The elbow of a hand-guided lifting arm must stay where the operator leaves it, yet turn smoothly. A friction piece in the joint provides the drag.

- It rubs on the flat end face of a steel barrel: 108 mm outside, 85 mm inside, with 1 mm chamfers. A shaft seal sits 2 mm inside that bore, round a 60 mm sleeve.
- It belongs to the lug below, which turns against the barrel. The lug has a 110 mm recess whose floor is 6 mm from the barrel's face; the lug's own face is 2 mm from it.
- Four 16.5 mm holes in the lug, on a 104 mm circle, hold spring stacks of 16 mm diameter. Each pushes toward the barrel with 528 N, adjustable to 1,000 N.
- Drag wanted: 30 N m, without grease and without jerking.
- One per arm, 150 arms a year.

The springs press with 4 x 528 = 2,112 N. The barrel's face offers a ring with a mean radius of about 48 mm, so 30 N m needs a friction near 0.3. Phenolic laminate running dry on steel is in that region, and the springs can be reset for the difference. The pressure is only about 0.7 MPa, which keeps wear slow.

The pad is a 5 mm ring, 107 mm outside and 78 mm inside. That covers the barrel's whole face and stays well clear of the sleeve. It leaves 1 mm above the recess floor, so the springs alone carry it.

Four 16 mm lobes lie on the spring stacks. They reach 5 mm beyond the recess and sit 3 mm deep in the lug's holes, which keeps the ring from turning; each passes only some 144 N. Radii of 3.2 mm where lobes meet ring avoid sharp notches and suit a small cutter. It is milled from sheet, which needs no tooling.

CAD program (FreeCAD, mm):

```python
"""Drag pad. Its lobes lie on the springs, and key it in their holes."""

import math
import FreeCAD as App
import Part
from FreeCAD import Vector

DRAG_D, DRAG_BORE, DRAG_T, DRAG_PCD = 107, 78, 5, 104  # a dry friction ring under the barrel's end face, outside the seal
DRAG_SPRING = (8.2, 16, 11.2)
FILLET = 3.2


def sin(degrees):
    return math.sin(math.radians(degrees))


def cos(degrees):
    return math.cos(math.radians(degrees))


def polar(r, degrees):
    return Vector(r * cos(degrees), r * sin(degrees), 0)


def arc(start, middle, end):
    return Part.Arc(start, middle, end).toShape()


ring_r, lobe_r, spring_r = DRAG_D / 2, DRAG_SPRING[1] / 2, DRAG_PCD / 2

# each fillet's centre lies FILLET outside both the ring and the lobe
fillet_r = ring_r + FILLET
turn = math.degrees(math.acos(
    (fillet_r**2 + spring_r**2 - (lobe_r + FILLET)**2) / (2 * fillet_r * spring_r)))


def fillet_points(angle, side):
    """The fillet's points on the ring, at its middle and on the lobe."""
    spring = polar(spring_r, angle)
    centre = polar(fillet_r, angle + side * turn)
    on_ring = polar(ring_r, angle + side * turn)
    on_lobe = spring + (centre - spring) * (lobe_r / (lobe_r + FILLET))
    inward = (on_ring + on_lobe) * 0.5 - centre
    middle = centre + inward * (FILLET / inward.Length)
    return on_ring, middle, on_lobe


edges = []
for angle in (45, 135, 225, 315):
    ring_1, middle_1, lobe_1 = fillet_points(angle, -1)
    ring_2, middle_2, lobe_2 = fillet_points(angle, 1)
    edges += [
        arc(ring_1, middle_1, lobe_1),
        arc(lobe_1, polar(spring_r + lobe_r, angle), lobe_2),
        arc(lobe_2, middle_2, ring_2),
        arc(ring_2, polar(ring_r, angle + 45), polar(ring_r, angle + 90 - turn)),
    ]

ring = Part.Face(Part.Wire(edges))
pad = ring.extrude(Vector(0, 0, DRAG_T))
bore = Part.makeCylinder(DRAG_BORE / 2, DRAG_T + 2, Vector(0, 0, -1))

result = pad.cut(bore)
Part.show(result)
```
